The rear rim and side of a round mopping robot fold up as its carrying handle, pulled with up to 20 N by wet hands. From the centre at floor level (y rearward), it turns 105° about an x axis at y 22, z 51.5, in blind 5.2 mm sockets that open outward at x ±109.2 and end at x ±105.3; a pocket in front of each socket, down to z 46, takes the turning end, and its front face, 8.5 mm from the axis, stops the handle at 105°; folded, it rests on a ledge at z 54.5 outside a deck edge of 97.6 mm radius, and continues the body's outline: radius 115 at z 14, leaning in 1° up to z 56.5, then a 4 mm bevel to z 60. It must clear the base below z 15.8, a body side set 3 mm inside that outline, front rim ends at y 7, and a switch knob up to z 57.6, 105 mm out and 30° off the rear; 100,000 are needed a year.

To look like part of the body, the handle is a single L-shaped arc of rim and side, moulded in ABS with 1.8 mm walls. That leaves 1.2 mm to the set-back side behind it.

Its 5 mm trunnions point inward. Each end springs out about 3.5 mm to pass the body and snaps into its socket, and a carrying load draws the ends in. With 10 N on each trunnion, 3 mm from the wall, bending stays under 4 MPa.

Flats on the trunnions let the mould's core and one slide from the front form them. Their sloping tips serve as a lead-in.

A rib along the rear reaches down to the ledge. The inner edge is relieved near the pivots, so that it swings past the deck. At the rear, a 7 mm high scoop in the foot gives a finger its start.

The model, in build123d:

```python
"""Handle. Each end springs out 3.5 mm to pass the body; a load on it draws them in. Folded, it covers the switch knob."""

import math
from build123d import *

WALL = 1.8
THIN = 1.4
DRAFT, FINE = 1, 0.5  # degrees: general; the two end faces
BODY_D, HEIGHT, SKIRT_Z, SHOULDER_Z = 230, 60, 14, 56.5
BEVEL = 4
BLEND = 1.5
RIM_TOP_R = 101
DECK_R = 96.7
NOTCH_X = 113
NOTCH_REAR = 18
NOTCH_SLANT = 20
HANDLE_R, HANDLE_LAND_Z, HANDLE_FOOT = 99.9, 58.7, 18  # its inner edge, and its foot above the base
PIVOT_Y = 22
PIVOT_Z = 51.5
TRUNNION_D = 5
TRUNNION_X = 105.5
TRUNNION_FLAT = TRUNNION_D / 2 * math.cos(math.radians(45))
LEDGE_Z = 54.5
HANDLE_RIB_Y = 42
SCOOP_W = 36
SCOOP_Z = 25
HANDLE_RELIEF = ((97.2, 31), (89, 45))  # lets the inner edge swing past the deck
MASTER_R = 105
CUT = Mode.SUBTRACT


def lean(height, angle=DRAFT):
    return height * math.tan(math.radians(angle))


def level(z):
    return Plane.XY.offset(z)


def half_section(*points):
    """An outline of (r, z) points to revolve about Z; a third number rounds that corner."""
    with BuildSketch(Plane.XZ) as section:
        Polygon(*[point[:2] for point in points], align=None)
        for r, z, radius in (point for point in points if len(point) == 3):
            fillet(section.vertices().sort_by_distance((r, z, 0))[0], radius)
    return section.sketch


def wall_r(z, inset=0):
    """The radius of the body's side at height z."""
    return BODY_D / 2 - inset - lean(z - SKIRT_Z)


def notch_y(x, start):
    """A slanted side of the notches, which passes y = start at NOTCH_X."""
    return start + lean(NOTCH_X - abs(x), NOTCH_SLANT)


def side_outline(foot, inset=0):
    """The side from its foot up over the bevel to the rim, or the face behind a wall of that thickness."""
    mitre = inset * 0.4
    return [(wall_r(foot, inset), foot), (wall_r(SHOULDER_Z - mitre, inset), SHOULDER_Z - mitre, BLEND),
            (wall_r(SHOULDER_Z) - BEVEL - mitre, HEIGHT - inset, BLEND)]


def behind_notches(z, start):
    """The plan of all that lies behind one side of the two notches."""
    far, near = BODY_D * 0.55, DECK_R - 8
    right = [(far, far), (far, notch_y(far, start)), (near, notch_y(near, start))]
    with BuildSketch(level(z)) as plan:
        Polygon(*right[::-1], *[(-x, y) for x, y in right], align=None)
    return plan.sketch


def handle_room():
    """What the handle covers; its roof rises a little toward the axis."""
    roof = HEIGHT - WALL + lean(BODY_D / 2 - HANDLE_R)
    with BuildPart() as room:
        revolve(half_section((0, HANDLE_FOOT), *side_outline(HANDLE_FOOT, WALL), (HANDLE_R - 1, roof), (0, roof)), Axis.Z)
    return room.part


def finger_scoop():
    with BuildPart() as scoop:
        with BuildSketch(Plane.XZ.offset(-BODY_D * 0.65)):
            with Locations((0, HANDLE_FOOT)):
                Trapezoid(SCOOP_W, 2 * (SCOOP_Z - HANDLE_FOOT), 60)
        extrude(amount=BODY_D * 0.65 - MASTER_R)
    return scoop.part


def trunnions():
    """Round, with a flat behind and one on top, so that the core and a slide from the front can form them. Their tips slope as a lead-in."""
    r, flat, root = TRUNNION_D / 2, TRUNNION_FLAT, math.sqrt(wall_r(PIVOT_Z, WALL / 2)**2 - PIVOT_Y**2)
    with BuildPart() as pins:
        with BuildSketch(Plane.YZ.offset(TRUNNION_X)):
            with Locations((PIVOT_Y, PIVOT_Z)):
                Circle(r)
                Polygon((flat, flat), (-2 * r, flat - lean(3 * r)), (-2 * r, -2 * r), (flat - lean(3 * r), -2 * r), align=None, mode=Mode.INTERSECT)
        extrude(amount=root - TRUNNION_X)
        split(bisect_by=Plane((TRUNNION_X + 0.1, PIVOT_Y + flat, PIVOT_Z + flat), z_dir=(1, lean(1, 8), lean(1, 2))))
        mirror(about=Plane.YZ)
    return pins.part


def handle_span():
    """All that lies behind the handle's two end faces."""
    with BuildPart() as span:
        extrude(behind_notches(HANDLE_FOOT, NOTCH_REAR - lean(HEIGHT - HANDLE_FOOT, FINE)), HEIGHT + 1 - HANDLE_FOOT, taper=FINE)
    return span.part


rib, swing = lean(HEIGHT - LEDGE_Z), HEIGHT - PIVOT_Z
relief = [(HANDLE_RELIEF[0][0] + 2, 0), *HANDLE_RELIEF]
with BuildPart(mode=Mode.PRIVATE) as rest:  # the rib that it lies on
    revolve(half_section((HANDLE_R, HANDLE_LAND_Z), (HANDLE_R + rib, LEDGE_Z), (HANDLE_R + THIN, LEDGE_Z), (HANDLE_R + THIN + rib, HANDLE_LAND_Z)), Axis.Z)
    split(bisect_by=Plane((0, HANDLE_RIB_Y, HANDLE_LAND_Z), z_dir=(0, 1, 1)))
with BuildPart() as handle:
    revolve(half_section((HANDLE_R, HANDLE_FOOT), *side_outline(HANDLE_FOOT), (RIM_TOP_R, HEIGHT, BLEND), (HANDLE_R, HANDLE_LAND_Z)), Axis.Z)
    add(handle_room(), mode=CUT)
    add(handle_span(), mode=Mode.INTERSECT)
    add(rest.part)
    with BuildSketch(level(LEDGE_Z)):
        Polygon(*relief, *[(-x, y) for x, y in relief[::-1]], align=None)
    extrude(amount=HEIGHT - LEDGE_Z, mode=CUT)
    with BuildSketch(Plane.YZ):  # the ends are eased to turn in their pockets
        Polygon((PIVOT_Y, HEIGHT), (PIVOT_Y - swing, HEIGHT), (PIVOT_Y - swing, HEIGHT - lean(swing, 15)), align=None)
    extrude(amount=BODY_D / 2, both=True, mode=CUT)
    add(finger_scoop(), mode=CUT)
    add(trunnions())

result = handle.part
```
